The right side of an arm's turret has a large opening through which the wiring harness is laid. This part closes it. Positions are (x, z) in mm on the flat milled face round the opening.

- Opening corners: (−144, 244), (−144, 222), (−122, 198), (12, 198), (92, 308), (50, 338), (−19, 244).
- M5 threads: (−152, 250), (−143, 203), (−70, 190), (20, 192), (72, 259), (−8, 277), (−70, 251).
- The harness is tied at (24, 259) and leaves at 54° above the x direction. Leave the last 30 mm of the opening free for it.
- A foam collar 15 to 23 mm past that tie must be pressed in by 1.5 mm.
- The gun's hoses are tied on outside at (14, 216), by a mount with one M4 screw. There is no access behind it.
- Paint mist. The turret swings. 1,200 a year.

A flat face and a flat opening call for a flat plate: 2 mm mild steel, laser-cut, tumbled and powder-coated. Seven M5 screws hold it, few enough to open for work on the harness.

The outline follows the opening with a rim wide enough for the screws, about 239 × 126 mm in all. At the upper front it stops short. Its edge runs from (84, 268) to (14, 310), nearly square to the harness and 35 to 43 mm past the tie. It therefore covers the foam collar completely and leaves the end of the opening free.

The hose mount needs an M4 thread, but 2 mm of sheet holds less than three turns, and nobody can reach a nut behind. A 5.4 mm hole takes a clinch nut instead, pressed in before the cover is fitted. The corners are rounded.

CAD program (OpenSCAD, mm):

```openscad
// Right turret cover. x and z are the brief's; the milled face lies at y = -180, and the cover's outside looks toward -y.

$fn = 96;

SHEET = 2;
CLEAR = 5.5;  // M5
CLINCH_HOLE = 5.4;
TURRET_HALF = 180;
SIDE_COVER = [[-160, 258, 3], [-160, 183, 40], [38, 183, 35], [84, 268, 14], [14, 310, 6], [-42, 258, 10]];  // x, z, corner radius
SIDE_SCREWS = [[-152, 250], [-143, 203], [-70, 190], [20, 192], [72, 259], [-8, 277], [-70, 251]];
TURRET_HOSE_TIE = [14, 216];  // place on the cover

function unit(v) = v / norm(v);
function spot(corner) = [corner[0], corner[1]];

// The points of the arc that rounds corner p, between its neighbours a and b.
function arc(a, p, b, r) =
    let (
        u = unit(a - p),
        v = unit(b - p),
        half = acos(u * v) / 2,
        centre = p + r / sin(half) * unit(u + v),
        start = p + r / tan(half) * u - centre,
        from = atan2(start[1], start[0]),
        sweep = sign(cross(-u, v)) * (180 - 2 * half),
        steps = ceil($fn * abs(sweep) / 360)
    )
    [for (k = [0:steps]) centre + r * [cos(from + sweep * k / steps), sin(from + sweep * k / steps)]];

// The face inside an outline of [u, v, radius] corners.
module sketch(outline) {
    n = len(outline);
    polygon([
        for (i = [0:n - 1])
            each arc(spot(outline[(i + n - 1) % n]), spot(outline[i]), spot(outline[(i + 1) % n]), outline[i][2])
    ]);
}

module holes(spots, d) {
    for (s = spots)
        translate(s) circle(d = d);
}

translate([0, -TURRET_HALF, 0])
    rotate([90, 0, 0])
        linear_extrude(SHEET)
            difference() {
                sketch(SIDE_COVER);
                holes(SIDE_SCREWS, CLEAR);
                holes([TURRET_HOSE_TIE], CLINCH_HOLE);
            }
```
